In a prosthetic finger the tip is curled by a coupler that runs along the palm side of the middle phalanx. The same part is what the wearer grips with there.

- Datum: the middle joint, x toward the tip, z toward the palm, finger straight.
- Rear pin at (-0.65, 4.3), front pin at (25.8, -4). Both are 2 mm, held in the neighbours, and turn in this part.
- The middle phalanx is an open channel, 11.8 mm wide inside at the rear and 7.8 at the front. The front pin lies deep in it, under the last joint at (28, 1.5).
- At the rear, two ears leave 17.6 mm between them.
- The tip curls 61 degrees while the middle joint turns 90, and must stay free.
- Push along the part: 22 N with the finger straight, 33 N in a fist.
- Sweat and washing.
- 150 a year; lengths may change per wearer.

Two jobs meet in one piece: a strut between two pins, and a broad face to grip with. I print it in PETG, since the length may change from hand to hand.

The strut is a core 7.2 mm wide, 0.3 mm clear on each side at the channel's narrow front end. It dives under the last joint to the front pin. At the rear a barrel 11.2 mm wide gives the pin a long bearing. Both bores are 2.05 mm, so the part turns on the pins; printed bores come out tight, so I open them to that size with a drill or reamer. In a fist the front eye carries 33 / (2 × 7.2) = 2.3 MPa, which is low.

Above the core sits an arched pad, 17 mm wide at the rear and slightly narrower in front. Its crest is 9 mm above the middle joint. It ends 19.1 mm ahead of that joint, with a nose only 0.8 mm thick at its end, so the tip's edge can curl in beneath it. A low hood runs back over the rear pin and covers it between the ears.

The fist sets the length of the nose. In a full fist its lower edge stands 7.33 mm from the last joint, measured square to the tip's gripping face, and that face lies at 7.0 mm, which leaves 0.3 mm. With a nose 0.4 mm longer the edge would stand at 7.01 mm: they would all but touch, and a print 0.2 mm proud there would stop the middle joint some 10 degrees early.

The model, in build123d:

```python
"""Pad link."""

from collections import namedtuple
from build123d import *

PIN_FREE = 2.05
EYE_R = 2.6
GAP = 0.3
Cup = namedtuple("Cup", "crown fall nose throat foot wall")
END_JOINT_RISE = 1.5
PAD_PIVOT = (-0.65, 4.3)
PAD_SETBACK = 12.0
PAD_NOSE = (3.1, 0.8)  # overhangs the tip's rim in a fist, and clears it by GAP: so far, and so thick at its end
PAD_RISE = 0.5
PAD_UNDER = (5.2, 4.4)  # its skirt, behind and in front
PAD_EAVES = 6.1  # where its arch springs
PAD_CORE = 2.1
PAD_HOOD = (-1.6, 2.6)  # covers the pin between the ears: its rear end, and where it rises into the pad
PAD_LEAN = 0.9
Digit = namedtuple("Digit", "width proximal middle tip half flat depth bevel fill wall eye arm socket window rim ramp crank tip_crank palm nose travel web oval cup")
LONG = Digit(26, 44, 28, 22, (11, 9), (5.5, 3.8), 11.5, 4.6, 2, 2.2, 2.6, 3, 11, 11.5, -1.1, (-12, 0, 20), (-3.3, -5.9), (-2.2, -5.5), 7, -5.5, 80, 11.4, 13, Cup(9.8, 4, 24, 23, 28, 2))


def plus(a, b):
    return a[0] + b[0], a[1] + b[1]


def end_joint(d):
    return d.middle, END_JOINT_RISE


def layer(d, joint, k):
    """Outer face of the k-th layer of the middle (0) or end (1) joint, counted inward."""
    return d.half[joint] - sum(thick + GAP for thick in (d.wall, d.eye)[:k])


def outline(points, mode=Mode.ADD):
    """A polygon in the open sketch; a point (x, y, r) is a rounded corner."""
    corners = [p[:2] for p in points]
    if sum(a[0] * b[1] - a[1] * b[0] for a, b in zip(corners, corners[1:] + corners[:1])) < 0:
        corners.reverse()
    with BuildSketch() as shape:
        Polygon(*corners, align=None)
        for x, y, r in (p for p in points if len(p) == 3):
            fillet(shape.vertices().sort_by_distance((x, y, 0))[0], r)
    add(shape.sketch, mode=mode)


def disc(at, radius, mode=Mode.ADD):
    with Locations(at):
        Circle(radius, mode=mode)


def cross_holes(places, diameter):
    with BuildSketch(Plane.XZ) as holes:
        with Locations(*places):
            Circle(diameter / 2)
    return holes.sketch


d = LONG

end, face = plus(end_joint(d), d.tip_crank), END_JOINT_RISE + d.palm + PAD_RISE
(rear, rise), front, top = PAD_HOOD, d.middle - PAD_SETBACK, PAD_PIVOT[1] + PAD_CORE
nose, core, (under, skirt) = front + PAD_NOSE[0], layer(d, 1, 2), PAD_UNDER
wings = ((rear - 1, layer(d, 0, 1)), (rise, layer(d, 0, 1)), (nose + 1, d.half[1] - 1))
with BuildPart() as link:
    with BuildSketch(Plane.XZ):
        outline([(rear, under), (rise, under), (front, skirt), (nose, face - PAD_NOSE[1]), (nose, face + 1), (rise + PAD_LEAN * (face + 1 - top), face + 1), (rise, top), (PAD_PIVOT[0], top), (rear, top - GAP)])
    extrude(amount=d.width, both=True)
    for x, half in wings:
        with BuildSketch(Plane.YZ.offset(x)):
            with BuildLine():
                ThreePointArc((half, PAD_EAVES), (0, face), (-half, PAD_EAVES))
                Polyline((-half, PAD_EAVES), (-half, 0), (half, 0), (half, PAD_EAVES))
            make_face()
    loft(ruled=True, mode=Mode.INTERSECT)
    with BuildSketch(Plane.XZ):  # the core dives under the end joint to the tip's crank
        outline([plus(PAD_PIVOT, (0, -PAD_CORE)), (front - 4, 1), plus(end, (-1.4, -2.15)), plus(end, (0, EYE_R)), plus(end, (-3.8, 2.6)) + (1.5,), (front, 2.6, 1), (front, under + GAP), (PAD_PIVOT[0], under + GAP)])
        disc(end, EYE_R)
    extrude(amount=core, both=True)
    extrude(cross_holes([PAD_PIVOT], 2 * PAD_CORE), layer(d, 0, 2), both=True)
    extrude(cross_holes([PAD_PIVOT, end], PIN_FREE), d.width, both=True, mode=Mode.SUBTRACT)

result = link.part
```
